Needed 300 times a year: a closure for the open end of a robot's shoulder barrel, from which a servo motor protrudes among weld spatter and grinding dust. The barrel's end is a flat ring, 188 mm inside and 207 mm outside, with M5 threads on a 98.5 mm radius at 60°, 180° and 300°, counted from the horizontal toward the top; a foam seal 1.9 mm thick when squeezed lies on it. Below the barrel, the turret's flat cast flank lies 1 mm further back than the ring; the seal, 3 mm thick when free, covers it too, as far as the cover reaches. Measured from that ring, the motor's 118 mm brake stands out 30 mm and its 80 mm encoder 60 mm, and at least 15 mm must stay free in front of the encoder.

Nothing loads this cover, so it is an ABS moulding with walls of about 3 mm. It starts at the barrel's own 103.5 mm radius, stays nearly straight for 46 mm and then tapers to 72 mm at its flat end, 83 mm up. Both slopes narrow toward the end, which gives the mould its draft. The end's edge is rounded by 3 mm.

Inside, the end wall lies 82 mm from the barrel's face with the seal in place. That is 22 mm beyond the encoder, more than the 15 mm asked for.

Three wells, 10.5 mm wide, take the M5 heads down to seats 4 mm thick. Two of them open through the side, because the screws stand only 5 mm inside the edge. The third lies in a tail that runs down to 135 mm below the barrel's axis.

The rim is 1 mm longer wherever it lies more than 104.5 mm from the barrel's axis, so that the seal is squeezed to 1.9 mm on the turret's flank too. With a flat rim the tail would not keep the dust out: it would stand 2.9 mm from the flank and squeeze the 3 mm seal by only 0.1 mm, less than a rough casting varies.

The part in build123d (millimetres):

```python
"""Shoulder cap. z = 0 is its rim, which lies on the seal, 1.9 mm off the barrel's end; z points away from the barrel, and y up."""

import math
from collections import namedtuple
from functools import cache
from build123d import *

CLEAR = {3: 3.4, 4: 4.5, 5: 5.5, 6: 6.6, 8: 9, 10: 11, 12: 13.5}
Bolts = namedtuple("Bolts", "size length r count start", defaults=[0])
CAP_SCREWS = Bolts(5, 16, 98.5, 3, 60)
CAP_STEPS = [(-1, 103.5, 135), (46, 102, 133), (83, 72, 108)]  # height, radius, drop of the tail
CAP_RIM_R = 104.5  # up to this radius the rim lies at 0, over the barrel's end; beyond it at -1, over the turret's flank
COVER_WALL = 3


def down(depth):
    return Pos(0, 0, -depth)


def up(height):
    return Pos(0, 0, height)


def ring(place, bolts):
    return [place * Rot(0, 0, bolts.start + 360 * k / bolts.count) * Pos(bolts.r, 0, 0) for k in range(bolts.count)]


def polar(r, angle):
    return r * math.cos(math.radians(angle)), r * math.sin(math.radians(angle))


def rod(place, d, length):
    return place * Solid.make_cylinder(d / 2, length)


def slot(length, w):
    """An oblong along x, length overall."""
    a, r = (length - w) / 2, w / 2
    return Face(Wire([Edge.make_line((-a, -r), (a, -r)), Edge.make_three_point_arc((a, -r), (a + r, 0), (a, r)),
                      Edge.make_line((a, r), (-a, r)), Edge.make_three_point_arc((-a, r), (-a - r, 0), (-a, -r))]))


def cast(casting):
    skin, rooms = casting()
    add(skin)
    if rooms:
        add(rooms, mode=Mode.SUBTRACT)


def shell(outer, room, wells, well_d, seat, hole):
    """Skin and room of a moulded cover, open at z = 0; each screw sits at the bottom of a well that opens outward."""
    def well(d, z0, grow):
        foot = [up(z) * Pos(10, 0) * slot(20 + w, w) for z, w in ((z0, d), (110, d + grow))]
        return Solid.make_loft([f.outer_wire() for f in foot], ruled=True)

    skin = outer.cut(*[p * well(well_d, seat, 4) for p in wells]).cut(*[rod(p * down(1), hole, seat + 2) for p in wells])
    return skin, room.cut(*[p * well(well_d + 2 * COVER_WALL - 1, -2, 4) for p in wells])


def cap_outline(r, drop):
    tail = Wire.make_polygon([polar(r, 272), (0.38 * r, -drop), (r, -drop), (r, 0)], close=False)
    face = Face(Wire([Edge.make_three_point_arc((r, 0), (-r, 0), polar(r, 272)), *tail.edges()]))
    for corner in ((0.38 * r, -drop), (r, -drop), polar(r, 272)):
        face = face.fillet_2d(16, [face.vertices().sort_by_distance((*corner, 0))[0]])
    return face


@cache
def cap_shell():
    step = lambda z, r, drop: (up(z) * cap_outline(r, drop)).outer_wire()
    w = COVER_WALL
    outer = Solid.make_loft([step(*s) for s in CAP_STEPS], ruled=True)
    outer = outer.fillet(3, outer.faces().sort_by(Axis.Z)[-1].edges())
    outer = outer.cut(rod(down(2), 2 * CAP_RIM_R, 2))
    room = Solid.make_loft([step(z - dz, r - dr, drop - dr) for (z, r, drop), dz, dr in zip(CAP_STEPS, (0.5, 1, w), (w, w, w / 2))], ruled=True)
    return shell(outer, room, ring(Pos(), CAP_SCREWS)[:2] + [Rot(0, 0, 300) * Pos(CAP_SCREWS.r, 0)], 10.5, 4, CLEAR[5])


cover = cap_shell

with BuildPart() as part:
    cast(cover)

result = part.part
```
